This is the upper half of a toy rover's body, 50,000 a year, for indoor use; positions are x sideways, y rearward, z up, in mm from the floor under the tilt axle. A pan closes it at z 16.5, and in that plane lie two motors along y (x ±17.2, y −7.5 to 17.5, 15.1 wide, 20.1 high) with leads leaving rearward, 2 mm gear shafts at y 31.5 and 42, 6 mm journals at y 54 whose shafts end at x ±18 and are pressed inward, and a strut's 3 mm pins at y −5.5, its heel pushing up 10 N near y −16. Outside come track frames at x ±39.3 (screws at y 8 and 62, z 19.3), a 4.4 mm bar at y 2, z 39, a bracket screwed at (±16.5, 6.8, 32), and a head on z 45 with a 2.7 mm peg at (−12.6, 69, 49) and one screw at (0, 38, 48.8).

All the shafts lie in one plane, so I split the body there. Each loaded shaft drops into half-round seats and the pan traps it. That suits an ABS moulding with 1.4 mm walls and 1.1 mm ribs, drawn straight off its core.

The two output shafts are pressed inward against each other. Each meets a stop rib 0.2 mm from its end, and a 1.4 mm web at y 54 joins the stops, so the two pushes cancel. An arch just over 8 mm wide in the web lets the motor leads through to the rear.

Four 2.6 mm tapping screws hold the pan and two 2.4 mm dowels line it up. Stand-offs on the sides reach out to the track frames; two slides form their ends and pilot holes. On top, a hook open to the front takes the head's peg and a 2.4 mm lug takes its screw, so one screw fixes the head. The hook's slot and the lug's hole lie across the draw as well, so slides in the upper half of the mould must form them and draw back before it opens. The strut's heel bears on the middle one of three hollow buffers on the nose.

The part in CadQuery (millimetres):

```python
"""Chassis."""

import math
import cadquery as cq

WALL = 1.4
RIB = 1.1
DRAFT = 1
FINE_DRAFT = 0.6  # ribs, posts and bores
PLAY = 0.25  # on the diameter of a running fit
LEAD_IN = 0.3
PILOT = 2.1
CLEAR = 2.9
SMALL_CLEAR = 2.5
BOSS = 5.4
DOWEL = 2.4  # moulded pins that line up the halves of both gearboxes
AXLE_Z = 16.5
SPAN = 54
REAR = (SPAN, AXLE_Z)
FRAME_X = (39.3, 40.8, 56)  # back, face of the back plate, face of the rim
FRAME_SCREWS = [(8, 19.3), (62, 19.3)]  # behind the sprockets
CHASSIS_HALF, CHASSIS_Y, CHASSIS_TOP = 35, (-13, 77), 32
PLINTH_HALF, PLINTH_Y, PLINTH_TOP = 23, 10.4, 45
POD_INNER = 7
PAN_SCREWS = [(s * 30.2, y) for y in (4, 68) for s in (1, -1)]
PAN_DOWELS = [(s * 31.4, 20) for s in (1, -1)]
BRACKET_X = (10.5, 23)
BRACKET_SCREWS = [(16.5, 6.8), (-16.5, 6.8)]
STRUT_PIVOT = (-5.5, AXLE_Z)
STRUT_PIN = 3
MODULE = 0.5
PINION_TEETH = 12
WHEEL_TEETH = 30
OUTPUT_TEETH = 36
GEAR_LONG = 5.8
GEAR_STEP = 3
SHAFT = 2
SHAFT_LONG = 24
STAGE = MODULE * (PINION_TEETH + WHEEL_TEETH) / 2
LAY_2 = (SPAN - MODULE * (PINION_TEETH + OUTPUT_TEETH) / 2, AXLE_Z)
LAY_1 = (LAY_2[0] - STAGE, AXLE_Z)
MOTOR_D = 20.1
MOTOR_FLATS = 15.1
MOTOR_LONG = 25
MOTOR_BOSS = 6.1
MOTOR_X = 17.2
MOTOR_Y = 17.5
CROWN_X, GEAR_X, OUTPUT_X, LAY_X, DRIVE_SHAFT_X = 12.1, 18.8, 22, 9, 18
SHAFT_STOP_X, LEAD_ARCH = DRIVE_SHAFT_X - 0.2 - RIB, (4, 4.5)  # half width and height of the motor leads' way through the web between the stops
JOURNAL = 6
HEAD_SCREWS = [(38, 48.8), (50, 83.5), (92, 60.3)]
HEAD_PEG = (69, 49)
HEAD_LUG = 2.4
HEAD_PEG_X = -12.6
PIVOT, PIVOT_D = (2, 39), 4.4


def block(x0, x1, y0, y1, start, end, draft=DRAFT):
    """A block from height start to end. It has its own size at start, and narrows toward end by the draft."""
    plane = cq.Plane(((x0 + x1) / 2, (y0 + y1) / 2, start), (1, 0, 0), (0, 0, end - start))
    return cq.Workplane(plane).rect(abs(x1 - x0), abs(y1 - y0)).extrude(abs(end - start), taper=draft)


def post(d, centre, start, end, draft):
    """A round post or bore, drafted like a block."""
    high = abs(end - start)
    tip = d / 2 - high * math.tan(math.radians(draft))
    cone = cq.Solid.makeCone(d / 2, tip, high, cq.Vector(*centre, start), cq.Vector(0, 0, math.copysign(1, end - start)))
    return cq.Workplane(obj=cone)


def rib(x0, x1, y0, y1, end):
    """A rib that has its own size at the joint face and widens toward the height end."""
    grow = (end - AXLE_Z) * math.tan(math.radians(FINE_DRAFT))
    x0, x1 = sorted((x0, x1))
    return block(x0 - grow, x1 + grow, y0 - grow, y1 + grow, end, AXLE_Z, FINE_DRAFT)


def side(x, y=0, z=0):
    """The side plane at x."""
    return cq.Workplane("YZ", origin=(x, y, z))


def rounded_block(half, y0, y1, corner, grow, start, end, r):
    return (
        cq.Workplane("XY", origin=(0, (y0 + y1) / 2, start))
        .sketch()
        .rect(2 * (half + grow), y1 - y0 + 2 * grow)
        .vertices()
        .fillet(corner + grow)
        .finalize()
        .extrude(end - start, taper=DRAFT)
        .faces(">Z")
        .edges()
        .fillet(r)
    )


def chassis_skin(inset=0):
    front, rear = CHASSIS_Y
    body = rounded_block(CHASSIS_HALF, front, rear, 4, -inset, AXLE_Z, CHASSIS_TOP - inset, 2 - inset)
    grow = 2 * math.tan(math.radians(DRAFT)) - inset  # the plinth has its size at the chassis top
    plinth = rounded_block(PLINTH_HALF, PLINTH_Y, rear - 2.4, 2.6, grow, CHASSIS_TOP - 2, PLINTH_TOP - inset, 2 - inset)
    return body.union(plinth)


def motor_room(s):
    """The cradle for a size 130 can, as the motor stands; its flats lean for draft."""
    r, flat = MOTOR_D / 2 + 0.05, MOTOR_FLATS / 2 + 0.03
    plane = cq.Plane((s * MOTOR_X, MOTOR_Y, AXLE_Z), (0, 0, 1), (0, 1, 0))
    flats = (
        cq.Workplane(plane)
        .polyline([(0, flat + 0.1), (-r - 1, flat - 0.06), (-r - 1, 0.06 - flat), (0, -flat - 0.1), (r + 1, 0.06 - flat), (r + 1, flat - 0.06)])
        .close()
        .extrude(-MOTOR_LONG)
    )
    can = cq.Workplane(plane).circle(r).extrude(-MOTOR_LONG).intersect(flats)
    ends = cq.Workplane(plane).workplane(offset=-MOTOR_LONG - 2).circle((MOTOR_BOSS + 0.1) / 2).extrude(MOTOR_LONG + 4)
    return can.union(ends)


def gearbox_ribs(end):
    """Cradles and shaft seats of both drives, from the joint face to the height end."""
    gears_end, back = GEAR_X + 2 * GEAR_STEP + GEAR_LONG, MOTOR_Y - MOTOR_LONG
    plans = [(POD_INNER + 0.5, 27, y, y + RIB) for y in (-1.5, 11, MOTOR_Y + 0.2)]
    plans += [(x, x + 4.5, back - 0.2 - RIB, back - 0.2) for x in (MOTOR_X - 9, MOTOR_X + 3.6)]
    seats = [(CROWN_X - 0.15 - RIB, LAY_1[0], 4), (gears_end - GEAR_STEP + 0.3, LAY_1[0], 4), (GEAR_X - 0.3 - RIB, LAY_2[0], 4), (gears_end + 0.3, LAY_2[0], 4), (OUTPUT_X + 0.6, SPAN, 5.5)]
    seats += [(SHAFT_STOP_X, SPAN, 2.5)]  # stops the hexagon shaft
    plans += [(x, x + RIB, y - half, y + half) for x, y, half in seats]
    web = rib(-SHAFT_STOP_X, SHAFT_STOP_X, SPAN - WALL / 2, SPAN + WALL / 2, end)  # backs both stops while the sprockets are pressed on
    return [web] + [rib(s * x0, s * x1, y0, y1, end) for x0, x1, y0, y1 in plans for s in (1, -1)]


def split_seat(d, centre, x0, x1):
    """A shaft's seat in the joint face, with a lead-in on both halves."""
    r = d / 2
    mouth = [(-r - LEAD_IN, 0), (LEAD_IN - r, -0.6), (r - LEAD_IN, -0.6), (r + LEAD_IN, 0), (r - LEAD_IN, 0.6), (LEAD_IN - r, 0.6)]
    bore = side(x0, *centre).circle(r).extrude(x1 - x0)
    return bore.union(side(x0, *centre).polyline(mouth).close().extrude(x1 - x0))


def gearbox_seats():
    seats = [
        side(-POD_INNER - 2, *STRUT_PIVOT).circle((STRUT_PIN + PLAY) / 2).extrude(2 * (POD_INNER + 2)),
        cq.Workplane("XY")
        .box(6.8, 3, 2.5)
        .edges("|Y")
        .fillet(0.5)
        .translate((0, CHASSIS_Y[1] - 0.5, AXLE_Z + 0.35)),
    ]
    for s in (1, -1):
        seats.append(motor_room(s))
        seats += [split_seat(SHAFT + 0.02, lay, s * LAY_X, s * (LAY_X + SHAFT_LONG)) for lay in (LAY_1, LAY_2)]
        seats.append(split_seat(JOURNAL + PLAY, REAR, s * OUTPUT_X, s * (CHASSIS_HALF + 1)))
    return seats


front = CHASSIS_Y[0]

room = chassis_skin(WALL)
for shape in gearbox_ribs(PLINTH_TOP):
    room = room.cut(shape)
for x, y in PAN_SCREWS:
    room = room.cut(post(BOSS, (x, y), AXLE_Z, PLINTH_TOP, -FINE_DRAFT))
    room = room.cut(rib(x, math.copysign(CHASSIS_HALF, x), y - 2, y + 2, PLINTH_TOP))
for x, y in PAN_DOWELS:  # a post above each of the dowels that enter the pan, tied to the side wall
    room = room.cut(post(DOWEL + 0.4, (x, y), AXLE_Z, PLINTH_TOP, -FINE_DRAFT))
    room = room.cut(rib(x, math.copysign(CHASSIS_HALF, x), y - 0.9, y + 0.9, PLINTH_TOP))
for s in (1, -1):
    room = room.cut(rib(s * POD_INNER, s * (POD_INNER + WALL), STRUT_PIVOT[0] - 2.9, STRUT_PIVOT[0] + 4.5, CHASSIS_TOP))
chassis = chassis_skin().cut(room)

half, high = LEAD_ARCH
arch = (
    cq.Sketch()
    .polygon([(-half - 0.5, AXLE_Z - 2), (half + 0.5, AXLE_Z - 2), (half, AXLE_Z + high), (-half, AXLE_Z + high), (-half - 0.5, AXLE_Z - 2)])
    .vertices()
    .fillet(1.5)
)
chassis = chassis.cut(cq.Workplane("XZ", origin=(0, SPAN + WALL, 0)).placeSketch(arch).extrude(2 * WALL))  # for the motor leads

for x0, x1 in ((-5, 5), (7.5, 13.5), (-13.5, -7.5)):  # hollow buffers on the nose
    chassis = chassis.union(block(x0, x1, front - 3.8, front + 1, AXLE_Z, CHASSIS_TOP - 0.4))
    chassis = chassis.cut(block(x0 + 1.3, x1 - 1.3, front - 2.5, front + 0.1, AXLE_Z, CHASSIS_TOP - 1.8))

for s in (1, -1):  # stand-offs of the rear frames and saddles of the pivot bar
    root, reach = s * (CHASSIS_HALF - 0.8), s * (FRAME_X[0] - CHASSIS_HALF + 0.8)
    for y, z in FRAME_SCREWS:
        r = BOSS / 2
        chassis = chassis.union(
            side(root)
            .moveTo(y - r, AXLE_Z)
            .lineTo(y + r, AXLE_Z)
            .lineTo(y + r, z)
            .threePointArc((y, z + r), (y - r, z))
            .close()
            .extrude(reach)
        )
        chassis = chassis.cut(side(s * (CHASSIS_HALF - 2.5), y, z).circle(PILOT / 2).extrude(s * (FRAME_X[0] - CHASSIS_HALF + 2.5)))
    for y in (-4, 44, 70):
        chassis = chassis.union(
            side(root).polyline([(y - 0.8, AXLE_Z), (y + 0.8, AXLE_Z), (y + 0.6, 26), (y - 0.6, 26)]).close().extrude(reach)
        )
    chassis = chassis.union(
        block(s * (BRACKET_X[1] - WALL - 0.2), s * (BRACKET_X[1] - 0.1), PIVOT[0] - 2.1, PIVOT[0] + 2.1, CHASSIS_TOP, PIVOT[1] - 0.8)
    )
chassis = chassis.cut(side(-CHASSIS_HALF, *PIVOT).circle(PIVOT_D / 2).extrude(2 * CHASSIS_HALF))

y, z = HEAD_SCREWS[0]
r = (BOSS + 0.4) / 2
lug = (
    side(-2)
    .moveTo(y - 3, PLINTH_TOP)
    .lineTo(y + 3, PLINTH_TOP)
    .lineTo(y + r, z)
    .threePointArc((y, z + r), (y - r, z))
    .close()
    .extrude(4)
    .cut(side(-2, y, z).circle(CLEAR / 2).extrude(4))
)
y, z = HEAD_PEG
r = CLEAR / 2
# The slot of the chassis's hook, open to the front.
hook_mouth = [(y, z - r), (y, z + r), (y - 1.6, z + r), (y - 3.2, z + r + 0.6), (y - 3.2, z - r - 0.6), (y - 1.6, z - r)]
hook = (
    side(HEAD_PEG_X - 2)
    .polyline([(y - 3, PLINTH_TOP), (y + 4.2, PLINTH_TOP), (y + 4.05, z + 2.4), (y + 2.4, z + 4), (y - 2.8, z + 4)])
    .close()
    .extrude(4)
    .cut(side(HEAD_PEG_X - 2, y, z).circle(r).extrude(4))
    .cut(side(HEAD_PEG_X - 2).polyline(hook_mouth).close().extrude(4))
)
for shape, x in ((lug, 0), (hook, HEAD_PEG_X)):  # they hold the head
    chassis = chassis.union(shape.intersect(block(x - HEAD_LUG / 2, x + HEAD_LUG / 2, *CHASSIS_Y, PLINTH_TOP, z + 5)))

lean = math.radians(FINE_DRAFT)
tip = DOWEL / 2 - 3 * math.tan(lean)
for x, y in PAN_DOWELS:
    chassis = chassis.union(
        cq.Workplane("XZ", origin=(x, y, AXLE_Z))
        .polyline([(0, 0), (DOWEL / 2, 0), (tip + 0.5 * math.sin(lean), 0.5 * math.cos(lean) - 3), (tip - 0.5, -3), (0, -3)])
        .close()
        .revolve(360, (0, 0), (0, 1))
    )

for shape in gearbox_seats():
    chassis = chassis.cut(shape)

# Drafted holes for tapping screws; they have their size where the thread grips.
mouth_d = PILOT + 2 * 3 * math.tan(lean)
for centre in PAN_SCREWS:
    chassis = chassis.cut(post(mouth_d, centre, AXLE_Z, CHASSIS_TOP - WALL, FINE_DRAFT))
    chassis = chassis.cut(post(PILOT + 2 * LEAD_IN, centre, AXLE_Z, AXLE_Z + LEAD_IN, 45))
chassis = chassis.cut(
    cq.Workplane("XY", origin=(0, 0, CHASSIS_TOP)).pushPoints(BRACKET_SCREWS).circle(SMALL_CLEAR / 2).extrude(-3)
)

result = chassis
```
